Twenty push-pull rods a year are needed for hand exoskeletons, to link a servo's crank to the rocker that bends a finger. The rod joins two parallel 2 mm steel pins, 51 mm apart, and has 6 mm of free width on each; crank and rocker sit on separately mounted printed parts, so their planes may differ by a few tenths of a millimetre. It carries 11 N in training and 57 N when the motor stalls, pushing as well as pulling, at up to four cycles a second and without lubricant.

The two planes won't match exactly, so the rod must not be guided sideways. It is a plain 5 mm thick bar without bosses and floats 0.5 mm each way in the 6 mm space.

Acetal runs dry on the pins. Drilled eyes of 2.05 mm are enough.

Pushing decides the section. For a bar 7 mm wide and 5 mm thick, the weak axis has 7 × 5³ / 12 = 73 mm⁴. With a modulus of 2,800 MPa over 51 mm it buckles at about 775 N, 13 times the stall load. Pressure in an eye is 57 / (2 × 5) = 5.7 MPa at stall. The ends are round about the eyes, and the edges are chamfered after milling.

The part in CadQuery (millimetres):

```python
"""Long rod."""

import cadquery as cq

ROD_EYE = 2.05
EDGE = 0.3
BAR_R, BAR_T = 3.5, 5
LONG_ROD = 51

eyes = [(0, 0), (0, LONG_ROD)]  # this rod has no boss round an eye, so that it can float sideways

# A plate drawn round its pivots, with chamfered edges
result = (
    cq.Workplane("XY")
    .center(0, LONG_ROD / 2)
    .slot2D(LONG_ROD + 2 * BAR_R, 2 * BAR_R, 90)
    .extrude(BAR_T / 2, both=True)
    .faces("|Z")
    .edges()
    .chamfer(EDGE)
    .faces(">Z")
    .workplane(origin=(0, 0, 0))
    .pushPoints(eyes)
    .hole(ROD_EYE)
)
```
